On two of our syringe-driven machines the ram stands on a screw eye: its hose passes down through the ring, and its collar presses on the ring with up to 24 N. This part holds that eye. It is the same on both machines, so 40,000 are made a year.

The datum is the base's top surface, below the axis of two uprights. These are 10 mm square and stand side by side with 10 mm between them; the part may reach between them and be fixed to them. The ring's centre is 9 mm ahead of the uprights' axis and 16 mm up. The eye's thread is 2.5 mm in diameter and 11.2 mm long, and starts 10.3 mm from the ring's centre.

The ram leans forward and swings from 41° to 74° above level. It can rock 24° either way from square to the ring. Below the ring the 4.5 mm hose has to turn back and leave between the uprights, along the base.

The ring should face the middle of the ram's swing, about 55° above level, so the eye's shank must enter the wood 35° below level, pointing forward. The ram then rocks 14° one way and 19° the other, inside the 24° allowed. An eye screwed straight down would face level and jam the ram.

The part is planed 10 mm square pine strip, 42 mm long, which fills the gap between the uprights and can be glued to both. From the rear end a slot 6 mm wide runs in 20.5 mm, through the full height. It passes just under the ring, so the 4.5 mm hose drops in and turns back. The walls beside it are 2 mm thick, and the uprights back them over 10 mm of their length.

The pilot hole, 1.5 mm and 11.5 mm deep, starts 7 mm ahead of the slot's end. On its slant it stays inside the strip, and so does the screw's point.

The part in build123d (millimetres):

```python
"""Slotted foot, pointing forward along x.

The origin is the middle of its rear end, 10 mm behind the uprights' axis and 5 mm above the base's top.
FOOT_X and FOOT_EYE are measured from the base's rear end, and FOOT_EYE's height from the base's underside.
"""

import math
from build123d import *

STRIP = 10  # planed square strip
EASE = 0.5  # radius on the long edges of strips
BOARD = 6  # thickness of the base under this part
HOLE_MOUTH = 5.9  # lead-in of dowel holes; this part has none
PILOT = 1.5  # for screw eyes
FOOT_PILOT_DEPTH = 11.5
FOOT_L = 42
FOOT_X = 79
SLOT_W, SLOT_L = 6, 20.5  # lets the hose turn back between the uprights
FOOT_EYE = (98, 22)  # centre of the ring on which the ram stands
FOOT_EYE_SLANT = 35


def sin(angle):
    return math.sin(math.radians(angle))


def cos(angle):
    return math.cos(math.radians(angle))


def strip(start, end, thick=STRIP):
    """A planed strip along x, with eased edges."""
    with BuildPart() as bar:
        with BuildSketch(Plane.YZ.offset(start)):
            RectangleRounded(thick, STRIP, EASE)
        extrude(amount=end - start)
    return bar.part


def bore(at, along, d, depth, through=True, mouth=HOLE_MOUTH):
    """What a drill takes away from the point at: the hole, its lead-in at each open end, and the drill's point in a blind one."""
    r, lead = d / 2, max(mouth - d, 0) / 2
    top = [(r + lead, 0), (r, lead)] if lead else [(r, 0)]
    bottom = [(x, depth - z) for x, z in top[::-1]] + [(0, depth)] if through else [(r, depth), (0, depth + 0.3 * d)]
    with BuildPart(mode=Mode.PRIVATE) as cut:
        with BuildSketch(Plane.XZ):
            Polygon((0, 0), *top, *bottom, align=None)
        revolve(axis=Axis.Z)
    return cut.part.moved(Plane(at, z_dir=along).location)


FOOT_EYE_RUN = (FOOT_EYE[1] - BOARD - STRIP) / sin(FOOT_EYE_SLANT)  # from the ring to the wood
FOOT_PILOT_X = FOOT_EYE[0] + FOOT_EYE_RUN * cos(FOOT_EYE_SLANT) - FOOT_X
FOOT_PILOT_WAY = Vector(cos(FOOT_EYE_SLANT), 0, -sin(FOOT_EYE_SLANT))

with BuildPart() as foot:
    add(strip(0, FOOT_L))
    with BuildSketch():
        SlotOverall(2 * SLOT_L, SLOT_W)
    extrude(amount=STRIP, both=True, mode=Mode.SUBTRACT)
    entry = Vector(FOOT_PILOT_X, 0, STRIP / 2)
    add(bore(entry - 2 * FOOT_PILOT_WAY, FOOT_PILOT_WAY, PILOT, FOOT_PILOT_DEPTH + 2, through=False, mouth=0), mode=Mode.SUBTRACT)

result = foot.part
```
